The turret swings on a painting robot's base and carries its arm: 213 kg with the tool, and 5,500 N·m peak from the shoulder drive.

Datum: the swing axis and the lower reducer's seat. The shoulder axis is level, 334 mm up and 60 mm ahead. Both reducers have a 284 mm spigot 35 mm long, a 328 mm flange and sixteen M12 on 304 mm. The shoulder reducer seats 35 mm to the near side, facing the far side; its motor seats 95 mm to the near side (114.3 mm spigot, four M12 on 200 mm).

The swing motor stands 169 mm behind and 62 mm to the far side, on a face 99 mm up (110 mm spigot, four M8 on 145 mm). Its 133 mm radius wheel runs in grease up to 75 mm. Cables rise centrally in a 62 mm tube into a sealed room that opens 44 mm to the far side, 133 mm up. Each reducer is clocked by a 10 mm dowel on its bolt circle. Sealed covers stand over the motors, on four M6 (swing) and seven M6 (shoulder), and a 34 mm passage leads from the cable room to the shoulder motor's cover. Two 10 mm pins in the rim, 10 mm up, trip the base's overrun switch just beyond 90° either way. We need 300 a year.

Both reducers and both motors must stay true to each other, so one casting carries all their seats. Ductile iron takes the knocks of the joint's end stops without cracking. At 300 a year a sand pattern pays. The turret is cast upside down, with cores for the reducers' rooms and the cable room, and machined from four sides. The cable room's front flank overhangs by 6 mm, so a core shapes that too.

The shoulder stands on an upright wall with a round top of 170 mm radius, 6 mm beyond the reducer's flange. The wall is 60 mm thick between its two machined faces. At 5,500 N·m it sees about 8 MPa in its plane across the reducer's bore, so stiffness rules here, not strength.

The gear room's roof is 79 mm up, 4 mm above the wheel, and 17 mm thick. It holds the cable tube, which keeps the grease away from the cables. The sealed cable room is cast on top of it, against the upright. The M12 threads for the reducers are 24 mm deep.

CAD program (CadQuery, mm):

```python
"""Turret. z = 0 is the floor, 226 below the lower reducer's seat; -x points ahead and +y to the far side. Axis 1 is the swing axis, axis 2 the shoulder's."""

import math
import cadquery as cq

SHOULDER_Z, SHOULDER_AHEAD = 560, 60  # axis 2 above the floor and ahead of axis 1


def along(reach, angle):
    return reach * math.cos(math.radians(angle)), reach * math.sin(math.radians(angle))


PITCH = {5: 0.8, 6: 1, 8: 1.25, 12: 1.75, 9.728: 0.907}
PIPE_8 = 9.728
STOCK, DRAFT, LEAD_IN = 3, 1.2, 0.6  # machining stock and draft of castings; chamfer of milled seats
CENTRE = [(0, 0)]


def ring_of(pcd, count, first=0, centre=(0, 0)):
    return [(centre[0] + x, centre[1] + y) for x, y in (along(pcd / 2, first + 360 * k / count) for k in range(count))]


def grid_of(xs, ys):
    return [(x, y) for x in xs for y in ys]


def radial(angle, z):
    """A plane on an axis along z that looks outward."""
    return cq.Plane((0, 0, z), (0, 0, 1), (*along(1, angle), 0))


def shifted(spots, by):
    return [(x + by[0], y + by[1], *rest) for x, y, *rest in spots]


def grown(circles, by):
    return [(x, y, r + by) for x, y, r in circles]


def turned(profile):
    """A solid of revolution about z from its (r, z) points."""
    return cq.Workplane("XZ").polyline(profile).close().revolve(360, (0, 0), (0, 1))


def hole_profile(kind, d, depth):
    r = d / 2
    pointed = lambda radius, deep: [(radius, deep), (0, deep + radius * math.tan(math.radians(20)))]
    if kind == "tap":
        core = r - PITCH[d] / 2
        return [(0, 0), (r, 0), (r, depth), (core, depth), *pointed(core, depth + 2 * PITCH[d])]
    return {"drill": [(0, 0), (r, 0), *pointed(r, depth)],
            "ream": [(0, 0), (r, 0), (r, depth), (r - 0.1, depth), *pointed(r - 0.1, depth + 1)],
            "jig": [(0, 0), (r, 0), (r, depth), (0, depth + r * math.tan(math.radians(31)))],
            "flat": [(0, 0), (r, 0), (r, depth), (0, depth)],
            "bore": [(0, 0), (r + LEAD_IN, 0), (r, LEAD_IN), (r, depth), (0, depth)]}[kind]


def holes(kind, d, spots, start, end, plane="XY"):
    """Like holes at spots of a plane, from one height above it to another. Kinds: drill, tap, ream, jig (reamed in one), flat, bore."""
    way = math.copysign(1, end - start)
    tool = turned([(r, start + way * z) for r, z in hole_profile(kind, d, abs(end - start))]).val()
    return cq.Workplane(plane).pushPoints(spots).eachpoint(lambda spot: tool.moved(spot), True)


def zero_mark(r, plane):
    """Both links of each joint have such a hole; a two-pin gauge drops into the pair when the axis stands at zero"""
    return holes("jig", 4, CENTRE, r + 0.5, r - 6, plane)


def earth_seat(plane):
    """A spot face that stays bare, and the thread, for a ring terminal."""
    return [holes("flat", 24, CENTRE, STOCK, 0, plane), holes("tap", 5, CENTRE, 0, -8.5, plane)]


def belt(circles, plane="XY", z=0):
    """The outline of a belt laid round circles (x, y, r)."""
    outermost = [max(circles, key=lambda c: c[0] * u + c[1] * v + c[2]) for u, v in (along(1, k + 0.5) for k in range(360))]
    touched = [c for c, before in zip(outermost, outermost[-1:] + outermost) if c != before]
    pairs = list(zip(touched, touched[1:] + touched[:1]))
    normals = [math.degrees(math.atan2(b[1] - a[1], b[0] - a[0]) - math.acos((a[2] - b[2]) / math.dist(a[:2], b[:2]))) for a, b in pairs]

    def rim(c, angle):
        x, y = along(c[2], angle)
        return c[0] + x, c[1] + y

    outline = cq.Workplane(plane).workplane(offset=z).moveTo(*rim(touched[0], normals[-1]))
    for (a, b), arrive, leave in zip(pairs, normals[-1:] + normals, normals):
        middle = arrive + (leave - arrive) % 360 / 2
        outline = outline.threePointArc(rim(a, middle), rim(a, leave)).lineTo(*rim(b, leave))
    return outline.close()


def rounded_box(x0, x1, y0, y1, r):
    return [(x, y, r) for x, y in grid_of((x0 + r, x1 - r), (y0 + r, y1 - r))]


def slope(height, angle=DRAFT):
    return abs(height) * math.tan(math.radians(angle))


def drafted_boss(r, z0, z1, angle=DRAFT):
    """A round cast boss that narrows from z0 to z1."""
    return turned([(0, z0), (r, z0), (r - slope(z1 - z0, angle), z1), (0, z1)])


def cored(r, z0, z1, edge):
    """A round cast room that narrows by 1 from z0 to z1, where its corner is broken by a chamfer."""
    part = edge / math.hypot(1, z1 - z0)
    return turned([(0, z0), (r, z0), (r - 1 + part, z1 - part * (z1 - z0)), (r - 1 - edge, z1), (0, z1)])


# the reducer of axes 1 and 2
SPIGOT_D, SEAT, HEIGHT, CASE_PCD, CASE_COUNT = 284, 75, 110, 304, 16
OUTPUT_SUNK = 5  # the output's pilot in its link
DOWEL_D = 10
DOWEL_DEEP = 11
TUBE_D = 62


def case_spots(turn):
    return ring_of(CASE_PCD, CASE_COUNT, turn + 180 / CASE_COUNT)


def case_dowel(turn):
    return [along(CASE_PCD / 2, turn)]


MOTOR_3000_PCD, MOTOR_3000_SPIGOT_D = 200, 114.3
MOTOR_1200_PCD, MOTOR_1200_SPIGOT_D = 145, 110
STOPS_1 = (123.75, 56.25)
STOPS_2 = (25, 295)
INSERT_D = 56
DECK_Z1 = 156
REDUCER_1_Z = DECK_Z1 - OUTPUT_SUNK

WHEEL_1_R, PINION_1_R = 2.5 * 104 / 2, 2.5 * 40 / 2
RIM_R, RIM_Z, PARTING_Z, TABLE_Z, PAD_Z, ROOF_Z = 186, REDUCER_1_Z + SEAT, 295, 322, 325, 305
MOTOR_1_BEARING = 20
MOTOR_1_AT = along(WHEEL_1_R + PINION_1_R, MOTOR_1_BEARING)
ARM_FACE = 35  # the lower arm's near face, from axis 1
UPRIGHT_R, UPRIGHT_FAR, UPRIGHT_NEAR, LEDGE_Z = 170, SEAT - ARM_FACE - OUTPUT_SUNK, 95, 332
SHOULDER = cq.Plane((-SHOULDER_AHEAD, 0, SHOULDER_Z), (1, 0, 0), (0, -1, 0))
DUCT_BEARING, DUCT_D, DUCT_AT = -72, 34, (58, -192.5)  # joins the junction room to motor case 2
COVER_1_SPOTS = [(-12, -91), (34, -91), (-34, 91), (34, 91)]
COVER_1_FLANGE = grown(rounded_box(-79, 79, -79, 79, 43), 4) + [(x, y, 10) for x, y in COVER_1_SPOTS]
COVER_2_SPOTS = [along(139, DUCT_BEARING + a) for a in (70, 125, 180, 235, 290)] + [along(207, DUCT_BEARING + a) for a in (-18.5, 18.5)]
MOTOR_PAD = shifted(grown(COVER_1_FLANGE, 1), MOTOR_1_AT)
HARNESS_DUCT_R = 105
JUNCTION_Y = 44
JUNCTION_BACK = UPRIGHT_FAR + 5
JUNCTION_Z = SHOULDER_Z - math.sqrt((2 * HARNESS_DUCT_R) ** 2 - SHOULDER_AHEAD ** 2)
JUNCTION = cq.Plane((0, JUNCTION_Y, JUNCTION_Z), (1, 0, 0), (0, 1, 0))
JUNCTION_ROOM, JUNCTION_SPOTS = [(-3, 0, 27), (38, 0, 27)], [(-33, 24), (68, 24), (68, -24), (-39, -8)]
JUNCTION_SEAT = rounded_box(-105, 96, TABLE_Z + 2, TABLE_Z + 87, 25)
JUNCTION_LID = grown(JUNCTION_ROOM, 6.5) + [(x, y, 8) for x, y in JUNCTION_SPOTS]
VENT_Z, EYE_Z, PORT_2_SPOTS = ROOF_Z + 1, 276, [along(106, DUCT_BEARING + a) for a in (90, 270)]
SKIRT_EARTH = cq.Plane((0, 2 - RIM_R, EYE_Z), (1, 0, 0), (0, -1, 0))
DOG_Z, DOG_ANGLES = 236, (50.7, -138.3)  # trip the overrun switch just beyond +-90 degrees
TURRET_JIG_HOLES = [
    *(holes("jig", 10, CENTRE, RIM_R, RIM_R - 20, radial(angle, DOG_Z)) for angle in DOG_ANGLES),
    zero_mark(RIM_R, radial(90, DOG_Z + 4)),
    zero_mark(UPRIGHT_R, cq.Plane((-SHOULDER_AHEAD, -UPRIGHT_FAR - 10, SHOULDER_Z), (0, -1, 0), (1, 0, 0))),
    *(holes("tap", 12, CENTRE, RIM_R, RIM_R - 22, radial(angle, EYE_Z)) for angle in (60, 180, 300)),  # for swivel eyes
    holes("tap", 6, JUNCTION_SPOTS, 0, -15, JUNCTION)]
REDUCER_2_SEAT = holes("flat", 2 * UPRIGHT_R + 2, CENTRE, UPRIGHT_FAR - STOCK - 1, UPRIGHT_FAR, SHOULDER)
TURRET_HOLES = [
    holes("bore", SPIGOT_D, CENTRE, RIM_Z, REDUCER_1_Z + HEIGHT + 2),
    holes("tap", 12, case_spots(STOPS_1[0]), RIM_Z, RIM_Z + 24),
    holes("ream", DOWEL_D, case_dowel(STOPS_1[0]), RIM_Z, RIM_Z + DOWEL_DEEP),
    holes("bore", TUBE_D, CENTRE, ROOF_Z, ROOF_Z + 12),
    holes("bore", INSERT_D, CENTRE, ROOF_Z + 12, JUNCTION_Z - 6),
    holes("bore", MOTOR_1200_SPIGOT_D, [MOTOR_1_AT], PAD_Z, PAD_Z - 50),
    holes("tap", 8, ring_of(MOTOR_1200_PCD, 4, 45, MOTOR_1_AT), PAD_Z, PAD_Z - 15),
    holes("tap", 6, shifted(COVER_1_SPOTS, MOTOR_1_AT), PAD_Z, PAD_Z - 15),
    holes("bore", SPIGOT_D, CENTRE, UPRIGHT_FAR, UPRIGHT_FAR + 37, SHOULDER),
    holes("tap", 12, case_spots(STOPS_2[0]), UPRIGHT_FAR, UPRIGHT_FAR + 24, SHOULDER),
    holes("ream", DOWEL_D, case_dowel(STOPS_2[0]), UPRIGHT_FAR, UPRIGHT_FAR + DOWEL_DEEP, SHOULDER),
    holes("bore", MOTOR_3000_SPIGOT_D, CENTRE, UPRIGHT_NEAR, UPRIGHT_FAR + 38, SHOULDER),
    holes("bore", DUCT_D, [DUCT_AT], UPRIGHT_NEAR, JUNCTION_BACK - 1, SHOULDER),
    holes("tap", 12, ring_of(MOTOR_3000_PCD, 4, 45 + DUCT_BEARING), UPRIGHT_NEAR, UPRIGHT_NEAR - 25, SHOULDER),
    holes("tap", 6, COVER_2_SPOTS, UPRIGHT_NEAR, UPRIGHT_NEAR - 15, SHOULDER),
    holes("tap", PIPE_8, PORT_2_SPOTS, UPRIGHT_NEAR, UPRIGHT_NEAR - 23, SHOULDER),
    holes("flat", 20, [(0, VENT_Z)], -RIM_R - 2, 2 - RIM_R, "XZ"),
    holes("tap", PIPE_8, [(0, VENT_Z)], 2 - RIM_R, 14 - RIM_R, "XZ"),
    holes("drill", 6, [(0, VENT_Z)], 2 - RIM_R, 62 - RIM_R, "XZ"),
    *earth_seat(SKIRT_EARTH)]


def upright_blank(y0, y1):
    """The turret's round-topped wall as cast, from its leaning near face to its upright far face."""
    drop, top = SHOULDER_Z - PARTING_Z, SHOULDER_Z + UPRIGHT_R
    foot, lean, flank = UPRIGHT_R / math.cos(math.radians(DRAFT)) + slope(drop), slope(top - PARTING_Z), along(UPRIGHT_R, DRAFT)
    side = (
        cq.Workplane("YZ")
        .polyline([(y0 - lean, PARTING_Z), (y1, PARTING_Z), (y1, top + 1), (y0, top + 1)])
        .close()
        .extrude(400, both=True)
    )
    return (
        cq.Workplane(SHOULDER)
        .moveTo(*flank)
        .lineTo(foot, -drop)
        .lineTo(-foot, -drop)
        .lineTo(-flank[0], flank[1])
        .threePointArc((0, UPRIGHT_R), flank)
        .close()
        .extrude(200, both=True)
        .intersect(side)
    )


def turret_casting():
    room = SPIGOT_D / 2 - STOCK
    table = [(0, 0, RIM_R + 1), (-216, -86, 26), (-216, -40, 26), *grown(MOTOR_PAD, 2)]
    junction = grown(JUNCTION_LID, 1.5) + [(x, y + 10, 9.5) for x, y in JUNCTION_SPOTS[:2]]
    junction_depth = STOCK + JUNCTION_Y + JUNCTION_BACK
    motor_boss = drafted_boss(MOTOR_1200_SPIGOT_D / 2 + 12, PARTING_Z, PAD_Z - 62, 3)
    return (
        upright_blank(-UPRIGHT_NEAR - STOCK, STOCK - UPRIGHT_FAR)
        .union(belt(table, z=PARTING_Z).extrude(TABLE_Z - PARTING_Z, taper=2))
        .union(belt(MOTOR_PAD, z=TABLE_Z - 1).extrude(PAD_Z + STOCK - TABLE_Z + 1, taper=3))
        .union(belt(junction, JUNCTION, STOCK).extrude(-junction_depth))
        .cut(belt(JUNCTION_ROOM, JUNCTION, STOCK).extrude(-junction_depth))
        .union(drafted_boss(RIM_R, PARTING_Z, RIM_Z))
        .union(motor_boss.translate((*MOTOR_1_AT, 0)))
        .cut(cored(room, RIM_Z - STOCK, ROOF_Z, 3))
        .cut(cored(room, UPRIGHT_FAR - STOCK, UPRIGHT_FAR + 40, 2).val().moved(SHOULDER.location))
    )


ledge = cq.Workplane("XY", origin=(-300, -130, LEDGE_Z)).box(430, 130 - UPRIGHT_NEAR, 800 - LEDGE_Z, centered=False)
turret = (
    turret_casting()
    .cut(ledge)
    .cut(belt(JUNCTION_SEAT, "XZ", -JUNCTION_Y).extrude(-2 * STOCK))
    .cut(belt(grown(MOTOR_PAD, 1), z=PAD_Z).extrude(STOCK + 1))
)
for tools in [REDUCER_2_SEAT, *TURRET_HOLES, *TURRET_JIG_HOLES]:
    turret = turret.cut(tools)

result = turret
```
